Please design the foot that stands under each corner of our boring machine's plinth and carries its levelling bolt.

Measure from the floor and from the plinth's corner. The plinth's lower rim is 72 mm up. Its end wall is 6 mm thick and flush with the plinth's end. Its long side is also 6 mm thick, and a separate 6 mm plate below it will close the foot's outer side, cut to match your section.

The bolt is an M16 x 50, 58 mm from the plinth's end and 58 mm from its long face. It turns in a threaded pad, 50 x 50 x 16 mm, that sits inside the foot on its sole. A spanner must reach the pad's lock nut from the side that faces the other foot at the same end.

Worst load is 4.7 kN up the bolt: 960 kg x 9.81 / 2, with the machine rocking on two feet. Separate floor anchors hold it against shaking. Forks enter under the plinth between the feet. We build 150 machines a year with four feet each, so 600.

A foot has to bring the bolt's 4.7 kN up to the plinth's rim and still leave a way in for a spanner. One strip of S235, 6 mm thick and 104 mm wide, does this with two bends and the help of the plate on its outer side; the strip is laser-cut, folded, welded and painted with the base.

The outer leg is upright and stands directly under the plinth's end wall, which has the same thickness, so the load passes edge to edge. The sole is 115 mm long. Its inner end turns up in a slanting leg, which stiffens what would otherwise be a free edge of 6 mm plate.

The outer leg can't carry the bolt alone: 4.7 kN x 55 mm is 259 N m, which puts 414 N/mm2 into a section of 104 x 6 mm, and S235 yields at 235. So the plate on the outer side is no mere cover. It must be welded to the sole, to both legs and to the plinth's long side; it then holds up the slanting leg, and the sole spans from leg to leg. Each leg takes about 2.35 kN, and 32 mm away, at the pad's edge, the sole sees 75 N m, or 120 N/mm2.

The sole has a plain 18 mm hole, since the thread is in the pad. Six millimetres would hold only three turns of M16.

The long side toward the other foot stays open for the lock nut. The hole lies in the middle of the width, so the strip is symmetrical and the same foot fits all four corners, turned round for the other end.

The model, in OpenSCAD:

```openscad
// Foot. x runs inward from the plinth's end and z up from the floor;
// y = 0 is the middle of the strip, 58 mm from the plinth's long face.

$fn = 96;
eps = 0.01;

CLEAR_16 = 18;

WALL = 6;
WALL_BEND = 8;
FOOT_HIGH = 72;
FOOT_SOLE = 115;
FOOT_TOP = 145;
FOOT_DEPTH = 104;
FOOT_BOLT = 58;

// The end of the sloping leg, on the outer face, and its angle to the sole
tip = [FOOT_TOP - 1, FOOT_HIGH - 2.4];
slope = atan2(tip.y, tip.x - FOOT_SOLE);

// Each bend has one centre for its inner and outer radius
bend_outer = WALL_BEND + WALL;
heel = [bend_outer, bend_outer];
toe = [FOOT_SOLE - bend_outer * tan(slope / 2), bend_outer];

function arc(centre, r, from, to, steps = $fn / 4) =
    [for (i = [0 : steps])
        let (a = from + (to - from) * i / steps)
        centre + r * [cos(a), sin(a)]];

// The section of the bent sheet
module folded() {
    polygon(concat(
        [[0, FOOT_HIGH]],
        arc(heel, bend_outer, 180, 270),
        arc(toe, bend_outer, 270, 270 + slope),
        [tip, tip + WALL * [-sin(slope), cos(slope)]],
        arc(toe, WALL_BEND, 270 + slope, 270),
        arc(heel, WALL_BEND, 270, 180),
        [[WALL, FOOT_HIGH]]
    ));
}

difference() {
    rotate([90, 0, 0])
        linear_extrude(FOOT_DEPTH, center = true)
            folded();

    translate([FOOT_BOLT, 0, -eps])
        cylinder(d = CLEAR_16, h = WALL + 2 * eps);
}
```
